A robot's levelling linkage needs a straight rod between two cast eyes, whose pivots are 615 mm apart, on 400 machines a year. Each eye has an end face 75 mm from its pivot and a thread 37 mm deep from there, M20 x 1.5 in one eye and M20 x 2.5 in the other, with a 10 mm lock nut against each face. The rod is pulled with up to 1,830 N, the distance must be adjustable in place, and any stretch tilts the load through a lever of only 38 mm at worst; it works in the open and is hosed down.

The load is modest, but stretch counts, so I choose steel over aluminium, which would give three times as much. Drawn C45 tube, 20 mm outside and 12 inside, has 201 mm². At 1,830 N it grows by about 0.03 mm over 615, which tilts the load by 0.04°. A solid bar would be half as heavy again for little gain. Buckling needs some 37 kN, so a push does no harm.

The rod is 531 mm long, so it ends 42 mm from each pivot. That puts 33 mm of thread in each eye and leaves 4 mm to the end of the thread for adjustment. Each end is threaded over 48 mm: eye, lock nut and 5 mm to spare.

The two pitches make the adjustment. One turn of the rod changes the distance by 2.5 - 1.5 = 1 mm, with no eye taken off its pin. The tube is faced to length, given 1.2 mm chamfers to start the threads, and painted.

The model, in CadQuery:

```python
"""Upper rod."""

import cadquery as cq

FOREARM = 615
ROD_D = 20
ROD_BORE = 12
ROD_SHORT = 42

length = FOREARM - 2 * ROD_SHORT

result = (
    cq.Workplane("XY")
    .circle(ROD_D / 2)
    .extrude(length)
    .edges("%CIRCLE")
    .chamfer(1.2)
    .faces(">Z")
    .workplane()
    .hole(ROD_BORE)
)
```
